Under the nose of a cleaning robot, a suction bar rises and falls on parallel links, and this part is the lower pair. Take the rear pin axis as datum, 38 mm above the floor. The front pin axis lies 176.4 mm away, toward the front, and moves between 11 and 42 mm higher. At both ends the part works between lugs whose inner faces are 104 mm apart, on 6 mm pins in plastic bushes of 8 mm outside diameter, with 1 mm flanges. Each pin has its head outside the lug and a clip inside the arm, so that both arms share a sideways load. The nozzle and its hose fill the space between the front lugs, back to 42 mm behind the front pins. An upper lever runs above, down to 10 mm over the rear pins. If the bar catches on a strip, the part takes 1.1 kN along its length; when the robot turns, 125 N sideways at the front pins. It works in floor dust, and 800 are needed a year.

The sideways load decides the shape. Two separate 3 mm arms would each take 62 N on a 176 mm lever; with 21 mm³ of section modulus that is 520 MPa, far past yield. Folding both arms from one web makes a channel, and leaves only the 48 mm ahead of the web to bend this way, at about 140 MPa.

The web is 103 mm long and ends 48 mm behind the front pins, clear of the nozzle. It hangs 18 mm under the line of the pins, away from the upper lever, and stays more than 20 mm above the floor.

Along its length, each arm takes 550 N on the 18 mm² beside its hole, or 31 MPa. The arms' outer faces are 101 mm apart, which leaves 0.5 mm a side after the bush flanges. The part is laser-cut from stainless 304, which needs no coating near the floor, and the bush holes are reamed after bending so that they line up.

The model, in build123d:

```python
"""Lower link. Both lower links as one channel, which takes side knocks on the bar; x runs back to its rear pins."""

from math import atan2, degrees, hypot
from build123d import *

SIDES = (-1, 1)  # left, right
THICK = 3
BUSH_FLANGE = 1
SIDE_PLAY = 0.5
BAR_PIN_X = -510
BAR_PIN_Z = 60
HANGER_PIN_X = -335
HANGER_PIN_Z = 38
LINK_W = 14
LUG_Y = 52
PIN_D = 6
LINK_WEB, LINK_DROP = (-128, -25), 18  # the web that joins both lower links, from their rear pins


def across_x(x):
    """Sketch plane at x with (y, z) coordinates; it extrudes toward +x."""
    return Plane.YZ.offset(x)


def across_y(y):
    """Sketch plane at y with (x, z) coordinates; it extrudes toward -y."""
    return Plane.XZ.offset(-y)


def outline(points):
    """A face from corners (u, v) or (u, v, radius)."""
    with BuildSketch() as sketch:
        corners = [p[:2] for p in points]
        turn = sum(a[0] * b[1] - a[1] * b[0] for a, b in zip(corners, corners[1:] + corners[:1]))
        Polygon(*(corners if turn > 0 else corners[::-1]), align=None)
        for u, v, r in (p for p in points if len(p) == 3):
            fillet(sketch.vertices().sort_by_distance((u, v, 0))[0], r)
    return sketch.face()


def prism(plane, points, depth):
    with BuildPart() as part:
        extrude(plane * outline(points), depth, dir=plane.z_dir)
    return part.part


def folded(plane, path, width, t):
    """A bent strip along the middle line path, from the plane over width; its bends have an inside radius of t."""
    points = [Vector(*p) for p in path]
    ways = [(b - a).normalized() for a, b in zip(points, points[1:])]
    edges = []
    for side in SIDES:
        edge = []
        for p, a, b in zip(points, ways[:1] + ways, ways + ways[-1:]):
            q = p + Vector(-a.Y - b.Y, a.X + b.X) * (side * t / 2 / (1 + a.dot(b)))
            turn = a.cross(b).Z * side
            edge.append((q.X, q.Y) if abs(turn) < 1e-9 else (q.X, q.Y, t if turn > 0 else 2 * t))
        edges += edge[::side]
    return prism(plane, edges, width)


def drill(plane, spots, d, depth):
    """Holes from the plane along its normal, in the part that is being built."""
    with Locations(plane), Locations(*spots):
        Cylinder(d / 2, abs(depth), align=(Align.CENTER, Align.CENTER, Align.MIN if depth > 0 else Align.MAX), mode=Mode.SUBTRACT)


def bar(points, width):
    """A link's outline through its pivots."""
    with BuildSketch() as sketch:
        for a, b in zip(points, points[1:]):
            with Locations(((a[0] + b[0]) / 2, (a[1] + b[1]) / 2)):
                SlotCenterToCenter(hypot(b[0] - a[0], b[1] - a[1]), width, rotation=degrees(atan2(b[1] - a[1], b[0] - a[0])))
    return sketch.face()


LINK_Y = LUG_Y - SIDE_PLAY - BUSH_FLANGE  # the links' outer faces
LINK_L = hypot(HANGER_PIN_X - BAR_PIN_X, BAR_PIN_Z - HANGER_PIN_Z)

t, y, (front, rear), pins = THICK, LINK_Y - THICK / 2, LINK_WEB, [(-LINK_L, 0), (0, 0)]
knee = 2 * t - LINK_DROP
with BuildPart() as link:
    add(folded(across_x(front), [(-y, 0), (-y, t / 2 - LINK_DROP), (y, t / 2 - LINK_DROP), (y, 0)], rear - front, t))
    for s in SIDES:
        with BuildSketch(across_y(s * y + t / 2)):
            add(bar(pins, LINK_W))
            add(outline([(-LINK_L, -LINK_W / 2), (front, knee + 1), (rear, knee + 1), (0, -LINK_W / 2)]))
        extrude(amount=t)
    drill(across_y(LUG_Y), pins, PIN_D + 2, 2 * LUG_Y)  # reamed for the bushes

result = link.part
```
